- Closes the warm end of a helium refrigerator and holds its valves. Millimetres; x, y from the cylinder axis, z from its end face.
- Below: 74 mouth, 80 × 2.5 O-ring, M6 threads (±68, ±30).
- Above: crankcase, x ±60, y −45 to 58, room 90 × 66 centred at y 13; M6 threads (±52, −37), (±52, 50); dowels 5 (±30, −35).
- Axis: 12 rod, bush 14 × 15, seal 20 × 4 with a tapered nose, under 15 across, 1.3 above it, M24 × 1.5 gland 12 long.
- Valve bodies (18 high, flush on top): inlet (17, 29.5), exhaust (−17, 20.5); nose 14, rim 26 in the top 11, 14 below for springs.
- M4 screws above: (35, 15), (−35, 35), (±28, −12.2).
- Back face, y 58: supply at x 17, z 13, with a 14 × 2.5 O-ring under its flat flange, M6 20 either side; R 1/4 safety valve at x −30, z 18.
- Up to 28 bar; 2 kg at most; crankcase stays closed when the drive lifts out; 500 yearly.

The valves set the thickness. A body of 18 mm and 14 mm for its spring make a pocket 32 mm deep, and 36 mm of plate leaves a 4 mm floor. Where the cylinder's O-ring groove, 1.9 mm deep, runs under the edge of the inlet pocket, 2.1 mm is left; that strip is at most 1.5 mm wide, but the 14 mm floor bends most at its edge. At 28 bar the moment there is 2.8 × 7² / 8 = 17 N mm per mm, which makes 6 × 17 / 2.1² = 23 MPa; 6061-T6 yields at about 275. A spigot 4 mm high and 73.9 mm across centres the plate in the cylinder's mouth. It also gives the rod 40 mm of length for gland, seal and bush.

The plate is 152 mm wide, 16 mm more than the crankcase on each side. The screws that hold the drive down stand there, in reach with the crankcase closed. At 28 bar the gas lifts with 2.8 × π/4 × 85.9² = 16 kN, or 4 kN a screw. The crankcase's own screws enter from below.

The valve bodies' passages are straight drillings: 7 mm from the supply, two of 4 mm from inlet valve to cylinder, 6.6 mm from cylinder to exhaust valve, and an 8 mm notch from there to the crankcase.

It is milled from 6061-T6, since 500 a year would hardly repay a die. Steel would add over 2 kg and break the limit.

The part in build123d (millimetres):

```python
"""Valve plate."""

from math import cos, radians, sin, tan
from build123d import *

EDGE_BREAK = 0.4  # chamfer for turned edges; no edge of this plate uses it
END_BORE = 74
RP_4 = (13.16, 1.337)
PLUG_THREAD = 24
CASE_FRONT = -45
CASE_BACK = 58
CASE_CORNER = 4
CASE_L, CASE_Y = CASE_BACK - CASE_FRONT, (CASE_BACK + CASE_FRONT) / 2
PLATE_W, PLATE_T, SPIGOT_H = 152, 36, 4
ROOM_W = 90
ROOM_L = 66
ROOM_R = 10
ROOM_Y = 13
CORD = 2.5
GROOVE_W = 3.4
GROOVE_DEEP = 1.9
RING_OFF = 3.5
CYLINDER_RING = 80
DRIVE_SCREWS, DRIVE_SINK = [(x, y) for x in (-68, 68) for y in (-30, 30)], 8
CASE_SCREWS, CASE_SINK = [(x, y) for x in (-52, 52) for y in (-37, 50)], 12
DOWELS = [(-30, -35), (30, -35)]
LEAD_IN = 0.6  # at 30 degrees, for O-rings and bushes
LINE_RING = 14
LINE_SCREWS = [(0, -20), (0, 20)]
SAFETY_AT, SAFETY_Z = (-30, 14), 18
YOKE_T = 14
GUIDE_D = 10
GUIDES = [(x, -(YOKE_T + GUIDE_D) / 2 - 0.2) for x in (-28, 28)]
BUSH_D = 14
BUSH_L = 15
ROD_HOLE = 12.5
SEAL_D = 20
SEAL_DEEP = 16
GLAND_L = 12
CAP_SEAL = (12.02, 15.2, 5.3)
NOSE_ROOM_D, NOSE_ROOM_DEEP = 15, GLAND_L + CAP_SEAL[2] + 0.1
INLET_AT = (17, 29.5)
EXHAUST_AT = (-17, 20.5)
VALVE_BORE = 14
VALVE_DEEP = 32
VALVE_MOUTH = 26
VALVE_STEP = 11
INLET_HOLES = [(INLET_AT[0] + 10.5 * cos(radians(a)), INLET_AT[1] + 10.5 * sin(radians(a))) for a in (215, 265)]
EXHAUST_NOTCH, SUPPLY_Z = (-17, 6), 13
FRAME_SCREWS = [(35, 15), (-35, 35)]
GAS_HOLE = 4
DOWN = (Align.CENTER, Align.CENTER, Align.MAX)
CUT = Mode.SUBTRACT
Y = Vector(0, 1, 0)
Z = Vector(0, 0, 1)


def facing(origin, z_dir, x_dir=None):
    return Plane(origin, x_dir=x_dir, z_dir=z_dir).location


def turned(*profile, broken=()):
    """A body of revolution about z, from (diameter, z) corners, of which the broken ones are chamfered."""
    with BuildPart() as body:
        with BuildSketch(Plane.XZ) as section:
            Polygon(*[(d / 2, z) for d, z in profile], align=None)
            for d, z in broken:
                chamfer(section.vertices().sort_by_distance((d / 2, z, 0))[0], EDGE_BREAK)
        revolve(axis=Axis.Z)
    return body.part


def sleeve(bore, outside, length):
    return turned((bore, 0), (outside, 0), (outside, length), (bore, length))


def ring_groove(bore):
    """The room of a face groove below z = 0, for an O-ring of this bore."""
    return Pos(0, 0, -GROOVE_DEEP) * sleeve(bore + CORD - GROOVE_W, bore + CORD + GROOVE_W, GROOVE_DEEP)


def lead_in(d):
    """The room of a chamfer at the mouth of a bore below z = 0."""
    deep = LEAD_IN / tan(radians(30))
    return turned((0, -deep), (d, -deep), (d + 2 * LEAD_IN, 0), (0, 0))


def room_outline(grow=0):
    with BuildSketch() as room:
        with Locations((0, ROOM_Y)):
            RectangleRounded(ROOM_W + 2 * grow, ROOM_L + 2 * grow, ROOM_R + grow)
    return room.sketch


with BuildPart() as plate:
    with BuildSketch():
        with Locations((0, CASE_Y)):
            RectangleRounded(PLATE_W, CASE_L, CASE_CORNER)
    extrude(amount=PLATE_T)
    Cylinder(END_BORE / 2 - 0.05, SPIGOT_H, align=DOWN)
    with BuildSketch(Plane.XY.offset(PLATE_T)):
        add(room_outline(RING_OFF + GROOVE_W / 2))
        add(room_outline(RING_OFF - GROOVE_W / 2), mode=CUT)
    extrude(amount=-GROOVE_DEEP, mode=CUT)
    with Locations((0, 0, GROOVE_DEEP)):
        add(ring_groove(CYLINDER_RING), mode=CUT)
    with Locations((0, 0, PLATE_T)):
        CounterBoreHole(ROD_HOLE / 2, BUSH_D / 2, BUSH_L)
        add(lead_in(BUSH_D), mode=CUT)
        with Locations(INLET_AT, EXHAUST_AT):
            CounterBoreHole(VALVE_BORE / 2, VALVE_MOUTH / 2, VALVE_STEP, VALVE_DEEP)
            add([lead_in(VALVE_MOUTH), Pos(0, 0, -VALVE_STEP) * lead_in(VALVE_BORE)], mode=CUT)
        with Locations(*INLET_HOLES):
            Hole(GAS_HOLE / 2)  # inlet valve to cylinder
        with Locations(EXHAUST_AT):
            Hole(3.3)  # cylinder to exhaust valve
        with Locations(EXHAUST_NOTCH):
            Hole(4, VALVE_STEP)  # exhaust valve to crankcase
        with Locations(*DRIVE_SCREWS):
            CounterBoreHole(3.3, 5.5, DRIVE_SINK)
        with Locations(*FRAME_SCREWS, *GUIDES):
            Hole(2, 12)
        with Locations(*DOWELS):
            Hole(2.49, 10)
    with Locations(facing((0, 0, -SPIGOT_H), -Z)):
        CounterBoreHole(SEAL_D / 2, PLUG_THREAD / 2, GLAND_L, SEAL_DEEP)
        Hole(NOSE_ROOM_D / 2, NOSE_ROOM_DEEP)
    with Locations(*[facing(at, -Z) for at in CASE_SCREWS]):
        CounterBoreHole(3.3, 5.5, CASE_SINK)
    with Locations(facing((INLET_AT[0], CASE_BACK, SUPPLY_Z), Y, Z)):
        Hole(3.5, CASE_BACK - INLET_AT[1])  # supply to inlet valve
        add(ring_groove(LINE_RING), mode=CUT)
        with Locations(*LINE_SCREWS):
            Hole(3, 13.5)
    with Locations(facing((SAFETY_AT[0], CASE_BACK, SAFETY_Z), Y)):
        CounterBoreHole(2.5, RP_4[0] / 2, 15, CASE_BACK - SAFETY_AT[1] + 2)  # cylinder to safety valve
    with Locations(facing(SAFETY_AT, -Z)):
        Hole(GAS_HOLE / 2, SAFETY_Z)

result = plate.part
```
